Each corner of a wooden mirror frame is a glued mitre, mostly end grain, and needs something across it to stop it opening. Both members can be cut to suit what you design.

- Datum: the frame's outer corner. Both members are 26 mm wide and 23 mm thick, meeting at 90 degrees.
- Free depth: between 6 and 17 mm from the frame's back. Behind is a recess; in front the outer edge is rounded.
- A rebate for the glass starts 19 mm in from both outer edges and is 11 mm deep from the back. Don't break into it.
- Load: up to 6 N m at the corner, when a hand leans 200 N on the top of the frame.
- The polished outer edges are in view.
- Four per frame, 800 a year.

A flat triangle, glued into a slot across the joint, does it: two legs of 30 mm along the outer edges and a long side of 42.4 mm inside the corner. Along the mitre it reaches 21 mm, while the rebate's corner is 27 mm in, so the slot stays clear of it at any depth.

It is cherry like the frame, so it takes the same stain. The grain runs along the long side, straight across the mitre. Along the mitre, it would let the key split just where the joint opens.

At 3 mm thick it needs only a narrow slot and fits easily in the free depth. Each member gets 225 mm² of glue on either face, 450 mm² in all, in place of relying on end grain.

The key comes from planed strip with two 45 degree cuts, so there is no outline to rout.

CAD program (CadQuery, mm):

```python
"""Corner key. The frame's corner is the origin; the grain runs along x, across the mitre."""

from math import sqrt
import cadquery as cq

KEY_LEG = 30
KEY_T = 3

reach = KEY_LEG / sqrt(2)
result = (
    cq.Workplane("XY")
    .polyline([(0, 0), (reach, reach), (-reach, reach)])
    .close()
    .extrude(KEY_T / 2, both=True)
)
```
